With a flat battery, someone must lower a hydraulic lift by hand. This piece opens both cylinder lines to the tank together, and otherwise keeps both shut.

The hole it works in, by depth from its mouth:
- 14 mm wide to 6.3, with a snap ring of 1 mm wire at 2;
- 12 mm to 13.5, for an O-ring 9.5 x 1.5;
- thread M10 x 1 from 19 to 31.3; the rod side's oil enters at 14.5 to 18.5;
- a conical 60° seat of 7.5 mm at 33, and one of 4 mm at 36, on the same cone. Both are 0.2 mm wide, in cast aluminium, and cut by one tool that is true to a quarter of a degree. The tank's port lies between them, the base side's oil beyond.

Up to 10 MPa in either line. A common hand tool turns it, with 3 N m to shut. It must not come out when opened, nor stand proud when shut. Outdoor use; 6,000 a year.

Two seats on one cone ask for one 60° point that shuts both. At 3 N m an M10 thread gives about 3/(0.2·0.010) = 1,500 N. The rod side's oil pushes outward on the ring between 12 and 7.5 mm with 690 N, and the base side's adds 126 N, so it stays shut.

That holds once both seats are bedded in. With a quarter of a degree between point and seats, the point touches one seat while the other still gapes by about 0.008 mm, and that line would leak. So the screw is first tightened to 4 N m at the works: 2,000 N on the seats' 3.7 mm² is 540 MPa, well over the aluminium's yield, and presses both to the point. After that 3 N m shuts them.

Rod-side oil must get past the thread to its seat. A 6.8 mm waist lies where it enters, and two flats, 7 mm apart, lead it along the thread.

A 13.8 mm flange meets the snap ring after 2 mm, which is two turns. When shut, the face lies 1 mm inside the mouth, with a socket for a 3 mm key, 3.5 mm deep. The O-ring groove has a 9.6 mm root and squeezes the cord by a fifth.

Cone, thread and seal land are turned in one chucking, because the cone must run true to the thread. Free-cutting steel suits this, and zinc protects the head.

CAD program (FreeCAD, mm):

```python
"""Release screw."""

import math

import FreeCAD as App
import Part
from FreeCAD import Vector

POINT = 140  # drill point
GALLERY_D = 4
SMALL_GROOVE = 2
RELEASE_MOUTH = (14, 6.3)
RELEASE_KEY = 3
RELEASE_D, RELEASE_THREAD, RELEASE_CONE, SEAT_LAND = 12, 10, 60, 0.2
ROD_SEAT_D, ROD_SEAT_Z = 7.5, 33  # z from the hole's mouth
CONE_RISE = 0.5 / math.tan(math.radians(RELEASE_CONE / 2))  # along the axis, for each mm of diameter
RELEASE_APEX = ROD_SEAT_Z + (ROD_SEAT_D + SEAT_LAND) * CONE_RISE
SNAP_WIRE = 1
SNAP_Z = 2
FINE_PITCH = 1
RELEASE_SOCKET = 3.5
CHIP_ROOM = 0.7
KEY_PLAY = 0.05
RELEASE_TOP, RELEASE_FACE_D, RELEASE_TURNS = 1, 11.5, 2  # z from the hole's mouth
RELEASE_FLANGE_D, RELEASE_FLANGE_Z = RELEASE_MOUTH[0] - 0.2, SNAP_Z + SNAP_WIRE / 2 + RELEASE_TURNS * FINE_PITCH
RELEASE_THREAD_Z, RELEASE_FLATS, RELEASE_NOSE_D = (19.5, 29.3), 7, 8.1  # the rod side's oil passes the thread along two flats
RELEASE_GROOVES = [(9.6, 10, SMALL_GROOVE), (6.8, 13, RELEASE_THREAD_Z[0] - 13), (6.8, RELEASE_THREAD_Z[1], 2)]  # O-ring, waist, neck
RELEASE_HEAD = [(RELEASE_FACE_D - 0.6, RELEASE_TOP), (RELEASE_FACE_D, RELEASE_TOP + 0.3), (RELEASE_FACE_D, RELEASE_FLANGE_Z), (RELEASE_FLANGE_D, RELEASE_FLANGE_Z)]
RELEASE_STEM = [(RELEASE_FLANGE_D, RELEASE_FLANGE_Z + 1), (RELEASE_D - 0.1, RELEASE_FLANGE_Z + 1), (RELEASE_D - 0.1, RELEASE_GROOVES[1][1]), (RELEASE_THREAD, RELEASE_GROOVES[1][1])]
RELEASE_POINT = [(RELEASE_THREAD, RELEASE_THREAD_Z[1] - 0.7), (RELEASE_THREAD - 1.4, RELEASE_THREAD_Z[1]), (RELEASE_NOSE_D, RELEASE_THREAD_Z[1]),
                 *[(d, RELEASE_APEX - d * CONE_RISE) for d in (RELEASE_NOSE_D, GALLERY_D - 0.8)]]


def revolved(outline):
    """An outline of diameters and heights, turned about z; its seam is at +y, where a flat is milled."""
    points = [Vector(0, d / 2, z) for d, z in outline]
    face = Part.Face(Part.makePolygon(points + points[:1]))
    return face.revolve(Vector(0, 0, 0), Vector(0, 0, 1), 360)


def solid(outline):
    """An outline closed through the axis."""
    return [(0, outline[0][1]), *outline, (0, outline[-1][1])]


def point_length(d, angle=POINT):
    return d / 2 / math.tan(math.radians(angle / 2))


def drilled_hole(d, depth, z):
    """A hole upwards from z that ends in the drill's cone."""
    return revolved([(0, z), (d, z), (d, z + depth), (0, z + depth + point_length(d))])


def groove(root, start, width, to=80):
    """A square groove round z, from its root out to the diameter given."""
    return revolved([(root, start), (to, start), (to, start + width), (root, start + width)])


def hexagon(across, z):
    radius = across / 2 / math.cos(math.pi / 6)
    corners = [Vector(radius * math.cos(i * math.pi / 3), radius * math.sin(i * math.pi / 3), z) for i in range(6)]
    return Part.Face(Part.makePolygon(corners + corners[:1]))


def tang_cut(z, across, length):
    """What is milled away to leave two flats."""
    side = (12 - across) / 2
    return [Part.makeBox(12, side, length, Vector(-6, y, z)) for y in (-6, across / 2)]


screw = revolved(solid(RELEASE_HEAD + RELEASE_STEM + RELEASE_POINT))
for sizes in RELEASE_GROOVES:
    screw = screw.cut(groove(*sizes))
for side in tang_cut(RELEASE_THREAD_Z[0], RELEASE_FLATS, RELEASE_THREAD_Z[1] - RELEASE_THREAD_Z[0]):
    screw = screw.cut(side)
screw = screw.cut(drilled_hole(RELEASE_KEY, RELEASE_SOCKET + CHIP_ROOM, RELEASE_TOP))
screw = screw.cut(hexagon(RELEASE_KEY + KEY_PLAY, RELEASE_TOP).extrude(Vector(0, 0, RELEASE_SOCKET)))

result = screw.removeSplitter()
Part.show(result)
```
